Between a cylindrical electronics housing and its metal cradle goes a soft seat, two per housing and eight a year. The housing is hard-anodised aluminium, 214 mm in diameter and about 27 kg, with a groove 211 mm in diameter and 24.5 mm wide at each cradle. Cradle and clamp close to a 216 mm bore, from which the cradle's top 30° on each side stand back by up to 2 mm; the cradle is 12 mm thick and the clamp 20 mm. The two cradles stand 190 and 150 mm from the housing's middle. The seat must grip the housing, hold it lengthwise and keep its coating off the metal, in seawater, under a crane snatch of 2.5 g.

Groove and bore leave (216 − 211) / 2 = 2.5 mm. A strip of 3 mm EPDM is squeezed by 0.5 mm there, which grips the tube without a tight tolerance. Once clamped it stands 1 mm proud of the housing, so the coating never touches the cradle.

The strip is 24 mm wide and lies in the 24.5 mm groove, whose walls stop the tube from sliding through it; the squeeze alone holds the strip in the cradle. In a snatch the seat nearer the housing's middle takes the more, 27 × 9.81 × 2.5 × 190 / 340 = 370 N. The cradle bears on the lower 120° alone, which is 211 × sin 60° = 183 mm across. Over 183 x 12 mm that is 0.17 MPa, which is little for rubber.

It is laser-cut as a straight strip and wrapped round, with no mould or joint. It covers 350°, and the gap that is left lets the ends move as the clamp closes.

The part in FreeCAD (millimetres):

```python
"""Housing liner."""

import math
import FreeCAD as App
import Part
from FreeCAD import Vector

LINER_T = 3
LINER_W = 24
LINER_WRAP = 350
LINER_SEAT_D = 211


def sin(degrees):
    return math.sin(math.radians(degrees))


def cos(degrees):
    return math.cos(math.radians(degrees))


inner_r = LINER_SEAT_D / 2
thickness = LINER_T
length = LINER_W
angle = LINER_WRAP / 2

outer_r = inner_r + thickness
radial = Vector(0, sin(angle), cos(angle))
half = Vector(length / 2, 0, 0)
profile = Part.Face(Part.makePolygon([
    radial * inner_r - half,
    radial * inner_r + half,
    radial * outer_r + half,
    radial * outer_r - half,
    radial * inner_r - half,
]))
plate = profile.revolve(Vector(0, 0, 0), Vector(1, 0, 0), 2 * angle)

result = plate
Part.show(result)
```
